We need a cover for the round service openings at a robot arm's shoulder, 80 a year. Take the machined mouth's face as z = 0, with z pointing out.

- The opening is 78 mm across and 9 mm deep, with a 0.5 mm chamfer.
- The flat face around it is 103 mm across; the barrel outside is 118 mm.
- Two M3 threads, 5 mm deep, lie opposite each other on an 88 mm circle.
- Leads inside stay at least 12 mm below the face.

The cover carries no load, but it must keep dust and wiping water out. Fitters take it off to reach plugs and screws, so it has to come away and go back without sealant. It is in plain view and gets knocked. Keep it under 8 mm proud.

A round cover without load, 80 times a year, doesn't justify a mould. I turn it from coloured ABS rod, spigot first, so knocks don't show bare material as they would under paint.

The disc is 102 mm across, just inside the 103 mm face, and 5 mm high with a 2 mm rounded edge. A 77.8 mm spigot, 5 mm long, centres it in the opening and stays well above the leads. The inside is hollowed, which leaves a 3.5 mm top.

The seal is an O-ring of 2 mm cord in a groove of 75 mm diameter. The gap to the bore is (78 - 75) / 2 = 1.5 mm, so the cord is squeezed by 25%. It seals on the bore and needs no clamping force, so two screws are enough. Their counterbores are 3 mm deep, which sinks M3 heads flush and leaves 2 mm of plastic under them.

With the screws out the O-ring still grips the bore, and a smooth rim would lie flat on the face, with no gap for a blade. So the disc has two notches in the underside of its rim, opposite each other and midway between the screws, 10 mm wide, 1.5 mm high and 3 mm deep, for a flat screwdriver. Their inner corners have a 1.5 mm radius, so a 3 mm cutter mills them from the spigot's side. They lie outside the O-ring, so the seal stays whole.

The model, in build123d:

```python
"""Cap 25."""

import functools
import math
from collections import namedtuple
from dataclasses import dataclass
from build123d import *

CAP_HEIGHT = 5
CAP_SPIGOT = 5
CAP_CORD = 2
CAP_NOTCH = (10, 1.5, 3)  # width, height and depth of the notches by which a screwdriver lifts the cap


@dataclass(frozen=True)
class Size:
    """One size of the arm's two-axis joint module. The cap uses only cap, cap_circle and opening; the rest sizes housing and drives, with levels as depths behind a drive's output face."""
    name: str
    barrel: float  # housing: outside, wall, reach of the pitch barrel to the link and to the cap, the two gear seats
    wall: float
    front: float
    rear: float
    pitch_seat: float
    roll_seat: float
    cap: float  # cap, its screw circle and the opening under it
    cap_circle: float
    opening: float
    flange: float  # gear: flange, bolt circle, (thread, length, count), bearing, output ring and its screws, flexspline
    circle: float
    bolts: tuple
    bearing: float
    ring: float
    out_circle: float
    out_bolts: tuple
    cup: float
    motor: float  # motor housing, stator, air gap
    stator: float
    gap: float
    shaft: float  # input shaft, its bore, collar, screws and their circle, ball bearings (bore, outside, width, inner ring), seal (bore, outside, width), DIN 471 ring (groove, thickness)
    bore: float
    collar: float
    wave_bolts: tuple
    wave_circle: float
    front_ball: tuple
    rear_ball: tuple
    seal: tuple
    clip: tuple
    tube: tuple  # output tube (outside, wall), brake, drive board (outside, hole, screw circle), screws of flange and board
    brake: float
    board: tuple
    flange_bolt: tuple
    board_bolt: tuple
    ring_end: float  # levels
    spline_top: float
    flange_top: float
    seat: float
    motor_end: float
    back: float
    brake_end: float
    web: float  # the link's plate under the output screws

    @property
    def front_wall(self):
        return self.flange_top + 1 + self.front_ball[2] + self.seal[2]

    @property
    def board_level(self):
        return self.brake_end + SPACER

    @property
    def pitch_out(self):
        return self.pitch_seat + self.seat

    @property
    def roll_out(self):
        return self.roll_seat + self.seat

    @property
    def skirt(self):
        return self.flange + 1.5


SPACER = 8
LARGE = Size("25", barrel=118, wall=5, front=78, rear=62, pitch_seat=50, roll_seat=134, cap=102, cap_circle=88, opening=78,
             flange=106, circle=96, bolts=(5, 30, 8), bearing=85, ring=67, out_circle=42, out_bolts=(8, 20, 8), cup=63.5,
             motor=86, stator=72, gap=44, shaft=25, bore=18, collar=42, wave_bolts=(3, 12, 4), wave_circle=36,
             front_ball=(30, 42, 7, 33.8), rear_ball=(25, 37, 7, 28.8), seal=(28, 37, 4), clip=(23.9, 1.2),
             tube=(16, 1.5), brake=56, board=(70, 18, 62), flange_bolt=(3, 16), board_bolt=(2.5, 30),
             ring_end=16, spline_top=22, flange_top=34, seat=41, motor_end=73, back=82, brake_end=96, web=8)
PITCH = {2.5: 0.45, 3: 0.5, 4: 0.7, 5: 0.8, 6: 1, 8: 1.25, 10: 1.5, 12: 1.75, 16: 1.5, 22: 1.5}  # M16 and M22 are fine pitch
CLEAR = {2.5: 2.9, 3: 3.4, 4: 4.5, 5: 5.5, 6: 6.6, 8: 9, 10: 11}
DOWN = (0, 0, -1)


def polar(radius, angle):
    return radius * math.cos(math.radians(angle)), radius * math.sin(math.radians(angle))


def circle(diameter, count, z=0, start=0):
    """Points evenly spaced on a circle about the z axis."""
    return [(*polar(diameter / 2, start + 360 * k / count), z) for k in range(count)]


def segments(corners):
    """The lines and arcs of a closed outline, each as (start, end, middle of an arc or None). A corner's third number is its radius, or its chamfer if negative."""
    ends = []
    for k, corner in enumerate(corners):
        before, here, after = (Vector(*c[:2]) for c in (corners[k - 1], corner, corners[(k + 1) % len(corners)]))
        size = corner[2] if len(corner) > 2 else 0
        u, v = (before - here).normalized(), (after - here).normalized()
        half = math.radians(u.get_angle(v)) / 2
        back = size / math.tan(half) if size > 0 else -size
        middle = here + (u + v).normalized() * (size / math.sin(half) - size) if size > 0 else None
        ends.append((here + u * back, here + v * back, middle))
    runs = [run for k, end in enumerate(ends) for run in (end, (end[1], ends[(k + 1) % len(ends)][0], None))]
    return [run for run in runs if (run[1] - run[0]).length > 1e-6]


def outline(corners, plane=Plane.XY):
    edges = [Edge.make_line(a, b) if m is None else Edge.make_three_point_arc(a, m, b) for a, b, m in segments(corners)]
    return plane * Face(Wire(edges))


def section(corners):
    """Half the section of a round piece, from (radius, z) corners."""
    return outline(corners, Plane.XZ)


def ring(outside, inside, z0, z1, edge=0):
    low, high = sorted((z0, z1))
    return [(inside / 2, low), (outside / 2, low, -edge), (outside / 2, high, -edge), (inside / 2, high)]


def facing(at, way, x_dir=None):
    return Plane(at, x_dir=x_dir, z_dir=way).location if x_dir else Plane(at, z_dir=way).location


Bore = namedtuple("Bore", "at way d depth kind head sink", defaults=("drill", None, 0))


def bores(points, way, d, depth, kind="drill", head=None, sink=0, on=Location()):
    plane = Plane(on)
    return [Bore(plane.from_local_coords(p), plane.from_local_coords(way) - plane.origin, d, depth, kind, head, sink) for p in points]


def drilled_depth(hole):
    return hole.depth + {"blind tap": 3 * PITCH.get(hole.d, 0), "blind ream": 1}.get(hole.kind, 0)


def drilled_size(hole):
    return round(hole.d - PITCH[hole.d], 2 if hole.d < 3 else 1) if "tap" in hole.kind else round(hole.d - (0.1 if hole.d < 4 else 0.2), 1) if "ream" in hole.kind else hole.d


def drill(holes):
    """Takes the holes out of the piece that is being built."""
    tools = []
    for h in holes:
        r = h.d / 2
        mouth = [(h.head[0] / 2, 0), (h.head[0] / 2, h.head[1]), (r, h.head[1])] if h.head else [(h.sink / 2 + 1, -1), (r, h.sink / 2 - r)] if h.sink else [(r, 0)]
        run_out = [(drilled_size(h) / 2, h.depth), (drilled_size(h) / 2, drilled_depth(h))] if drilled_depth(h) > h.depth else []
        corners = [(0, mouth[0][1]), *mouth, (r, h.depth), *run_out, (0, drilled_depth(h))]
        tools.append(facing(h.at, h.way) * Solid.revolve(section(corners), 360, Axis.Z))
    add(tools, mode=Mode.SUBTRACT)


def cap_groove(s):
    """The O-ring's groove: its diameter, its upper and its lower side."""
    return s.opening - 1.5 * CAP_CORD, -1, -3.65


def cap_profile(s):
    spigot = s.opening / 2 - 0.1
    return [(0, CAP_HEIGHT), (s.cap / 2, CAP_HEIGHT, 2), (s.cap / 2, 0), (spigot, 0), (spigot, -CAP_SPIGOT, -0.4), (spigot - 4, -CAP_SPIGOT), (spigot - 4, 1.5), (0, 1.5)]


def cap_holes(s):
    return bores(circle(s.cap_circle, 2, CAP_HEIGHT), DOWN, CLEAR[3], CAP_HEIGHT, head=(6, 3))


def cap_notches(s):
    """The outlines of the rim's two notches, midway between the screws, at the level of their ceiling."""
    (wide, high, deep), rim = CAP_NOTCH, s.cap / 2
    notch = outline([(-wide / 2, rim - deep, 1.5), (wide / 2, rim - deep, 1.5), (wide / 2, rim + 1), (-wide / 2, rim + 1)])
    return [Location((0, 0, high), (0, 0, turn)) * notch for turn in (0, 180)]


@functools.cache
def make_cap(s):
    groove, top, low = cap_groove(s)
    with BuildPart() as part:
        revolve(section(cap_profile(s)), Axis.Z)
        revolve(section(ring(s.opening + 2, groove, low, top)), Axis.Z, mode=Mode.SUBTRACT)
        drill(cap_holes(s))
        for notch in cap_notches(s):
            extrude(notch, CAP_NOTCH[1], dir=DOWN, mode=Mode.SUBTRACT)
    return part.part


result = make_cap(LARGE)
```
